Post of a lifting welding positioner, 40 a year. A 1,000 kg load 1,492 mm ahead of its centre, 1,950 mm up, may sink 0.3 mm through the post's bending.

Heights from the floor; positions are sideways/height. Sideways is from the post's middle, plus toward the far side, which is on the right as one faces the front; on the near side, plus toward the front.
- Foot top 57.15; top plate from 2,844.6.
- Front, behind welded bars and pads, room for screw ends: ±180/457.5 to 2,242.5, pitch 105; ±180±21/232.7, 297.7, 2,402.3, 2,467.3; ±56/500; ±80/1,996.8, 2,030.8, 2,064.8, 2,201.
- Front threads: M5 −2, 42/597, 1,880.2; M6 64/700, 1,200, 1,700, 2,350; M8 −59/620, 990, 1,360, 1,720, each ±21.
- Cables, 50 mm: front 88/380; near side −60, 20, 100/430; rear −20, 50, 120/430.
- M6: near side 40/702.5 and 1,755.5, five upward from each, pitch 239; rear −92, 192/340, 520 and 120/522.

Stiffness decides the section. I take square tube of 469.9 mm with a 12.7 mm wall, whose second moment, with its rounded corners, is 7.95 × 10⁸ mm⁴. The load's 14.6 kN m, acting 1,893 mm above the foot, tilts it by 0.00017 rad, and 1,492 mm out that is 0.25 mm. A 300 mm tube of the same wall would sink 1.01 mm.

A closed tube also gives flat faces for everything that bolts on, and its inside carries the cables from the rear to the front and side.

Mild steel tube is sawn to 2,787 mm, drilled in a jig and welded to foot and top plate. Behind the welded bars and pads the wall has plain 20 mm holes. Drills and taps run out into them when those seats are finished after welding, and long screws don't strike the wall. Light parts screw straight into the 12.7 mm wall, which is enough thread for M5 to M8.

CAD program (CadQuery, mm):

```python
"""Column. Its z = 0 is the foot's top, 57.15 above the floor; the heights listed below are from the floor."""

import cadquery as cq

PLATE_13 = 12.7
PLATE_25, PLATE_32, PLATE_38, PLATE_76 = 25.4, 31.75, 38.1, 76.2
SEAT_STOCK = 3  # column, carriage and beam are welded and stress-relieved first; then their seats are cut so deep
RUN_OUT_D = 20  # behind holes that are tapped or reamed after welding
AXIS_Z = 750  # roll axis at the lowest lift
STROKE, OVERRUN = 1200, 10  # the buffers stand so far beyond each end


def mirrored(points, x=False, y=False):
    """The points, and their images across the middle lines."""
    return [(a * u, b * v) for u, v in points for a in ((1, -1) if x and u else (1,)) for b in ((1, -1) if y and v else (1,))]


def corners(u, v):
    return mirrored([(u, v)], x=True, y=True)


def moved(points, u=0, v=0):
    return [(a + u, b + v) for a, b in points]


FOOT_TOP = PLATE_32 + PLATE_25
COLUMN_W, COLUMN_R, COLUMN_TOP = 469.9, 19.05, 2870
COLUMN_WALL = 12.7
COLUMN_FACE = COLUMN_W / 2
COLUMN_L = COLUMN_TOP - PLATE_25 - FOOT_TOP
CABLE_HOLE = 50
SIDE_CABLE_HOLES = [(-60, 430), (20, 430), (100, 430)]  # x, z
REAR_CABLE_HOLES = [(-20, 430), (50, 430), (120, 430)]  # y, z
FRONT_CABLE_HOLE = (88, 380)  # y, z
CLAMP_SCREWS = [(64, z) for z in (700, 1200, 1700, 2350)]
RAIL_Y = 180
RAIL_Z, RAIL_L, RAIL_PITCH, RAIL_COUNT = 410, 1880, 105, 18
RAIL_HOLES = [(0, RAIL_Z + RAIL_L / 2 + (k - (RAIL_COUNT - 1) / 2) * RAIL_PITCH) for k in range(RAIL_COUNT)]
CARRIAGE_H = 670
CHEEK_H = CARRIAGE_H - 2 * PLATE_13
NUT_PLATE_Z = 602
NUT_PLATE_T = PLATE_76 - SEAT_STOCK
NUT_PLATE_TOP = NUT_PLATE_Z + NUT_PLATE_T
THREAD_TO = 1980
BLOCK_BOLT_Y = 80
THRUST_BLOCK_H = 101.6
THRUST_BOLTS_Z = 34
THRUST_BOLTS = moved(corners(BLOCK_BOLT_Y, THRUST_BOLTS_Z), v=THREAD_TO + THRUST_BLOCK_H / 2)
THRUST_DOWELS = mirrored([(BLOCK_BOLT_Y, THREAD_TO + THRUST_BLOCK_H / 2)], x=True)
FLOAT_BLOCK_Z = 481
FLOAT_BOLTS = mirrored([(56, FLOAT_BLOCK_Z + PLATE_38 / 2)], x=True)
GEARBOX_Z = 2220
BRACKET_BOLTS = mirrored([(BLOCK_BOLT_Y, GEARBOX_Z - PLATE_38 / 2)], x=True)
STOP_BOLTS = mirrored([(21, 80), (21, 145)], x=True)
BUFFER_H = 40
STOP_LOW = AXIS_Z - CHEEK_H / 2 - OVERRUN - BUFFER_H
STOP_HIGH = AXIS_Z + CHEEK_H / 2 + STROKE + OVERRUN + BUFFER_H
SWITCH_SCREWS = [(-22, 0), (22, 0)]
SWITCH_Y = 20
SWITCH_Z = [NUT_PLATE_Z - OVERRUN / 2, NUT_PLATE_TOP + STROKE + OVERRUN / 2]  # the nut plate's edges trip them halfway to the buffers
SWITCH_HOLES = [hole for z in SWITCH_Z for hole in moved(SWITCH_SCREWS, SWITCH_Y, z)]
ARREST_Y = -88
LADDER_PINS_Z = (620, 990, 1360, 1720)
LADDER_PIN = dict(d=16, l=20, m=12, thread=18, head=24, head_h=11, key=8)  # ISO 7379
LADDER_GUIDE = (38.1, 64, 31.75)
LADDER_GUIDE_SCREWS = [(0, -21), (0, 21)]
LADDER_GUIDES = [(ARREST_Y + (LADDER_PIN["l"] + LADDER_GUIDE[0]) / 2, z) for z in LADDER_PINS_Z]
LADDER_GUIDE_HOLES = [hole for at in LADDER_GUIDES for hole in moved(LADDER_GUIDE_SCREWS, *at)]
TRAY_Z = 654
TRAY_L = 1053
TRAY_SCREW_X, TRAY_SCREW_PITCH = 40, 239
TRAY_SCREWS_Z = [TRAY_L / 2 + k * TRAY_SCREW_PITCH for k in range(-2, 3)]
TRAY_SCREWS = [(TRAY_SCREW_X, TRAY_Z + k * TRAY_L + z) for k in (0, 1) for z in TRAY_SCREWS_Z]
JUNCTION_Y = 50
JUNCTION_W = 250
JUNCTION_Z = 430
JUNCTION_SCREWS = corners(JUNCTION_W / 2 + 17, 90)
EARTH_AT = (120, 522)


def blind(body, d, depth, points, face):
    """Holes that enter a face, which is a plane with its normal outward."""
    return body.copyWorkplane(cq.Workplane(face)).pushPoints(points).hole(d, depth)


def front(x):
    """A face that looks along +x: y, z."""
    return cq.Plane(origin=(x, 0, 0), xDir=(0, 1, 0), normal=(1, 0, 0))


def rear(x):
    """A face that looks along -x: -y, z."""
    return cq.Plane(origin=(x, 0, 0), xDir=(0, -1, 0), normal=(-1, 0, 0))


def near(y):
    """A face that looks along -y: x, z."""
    return cq.Plane(origin=(0, y, 0), xDir=(1, 0, 0), normal=(0, -1, 0))


def flipped(points):
    return [(u, -v) for u, v in points]


def backward(points):
    return [(-u, v) for u, v in points]


STOP_HOLES = moved(flipped(STOP_BOLTS), v=STOP_LOW) + moved(STOP_BOLTS, v=STOP_HIGH)
RAIL_BAR_HOLES = RAIL_HOLES + STOP_HOLES


def make_column():
    bore_w = COLUMN_W - 2 * COLUMN_WALL
    bore = cq.Workplane("XY").rect(bore_w, bore_w).extrude(COLUMN_L).edges("|Z").fillet(COLUMN_R - COLUMN_WALL)
    column = cq.Workplane("XY").rect(COLUMN_W, COLUMN_W).extrude(COLUMN_L).edges("|Z").fillet(COLUMN_R).cut(bore)
    for d, points, face in (
        (6, TRAY_SCREWS, near(-COLUMN_FACE)),  # M6
        (CABLE_HOLE, SIDE_CABLE_HOLES, near(-COLUMN_FACE)),
        (6, moved(JUNCTION_SCREWS, -JUNCTION_Y, JUNCTION_Z), rear(-COLUMN_FACE)),  # M6
        (6, backward([EARTH_AT]), rear(-COLUMN_FACE)),  # M6, left bare
        (CABLE_HOLE, backward(REAR_CABLE_HOLES), rear(-COLUMN_FACE)),
        (RUN_OUT_D, moved(RAIL_BAR_HOLES, -RAIL_Y) + moved(RAIL_BAR_HOLES, RAIL_Y) + THRUST_BOLTS + THRUST_DOWELS + BRACKET_BOLTS + FLOAT_BOLTS, front(COLUMN_FACE)),
        (5, SWITCH_HOLES, front(COLUMN_FACE)),  # M5
        (6, CLAMP_SCREWS, front(COLUMN_FACE)),  # M6
        (8, LADDER_GUIDE_HOLES, front(COLUMN_FACE)),  # M8
        (CABLE_HOLE, [FRONT_CABLE_HOLE], front(COLUMN_FACE)),
    ):
        column = blind(column, d, COLUMN_WALL, moved(points, v=-FOOT_TOP), face)
    return column


result = make_column()
```
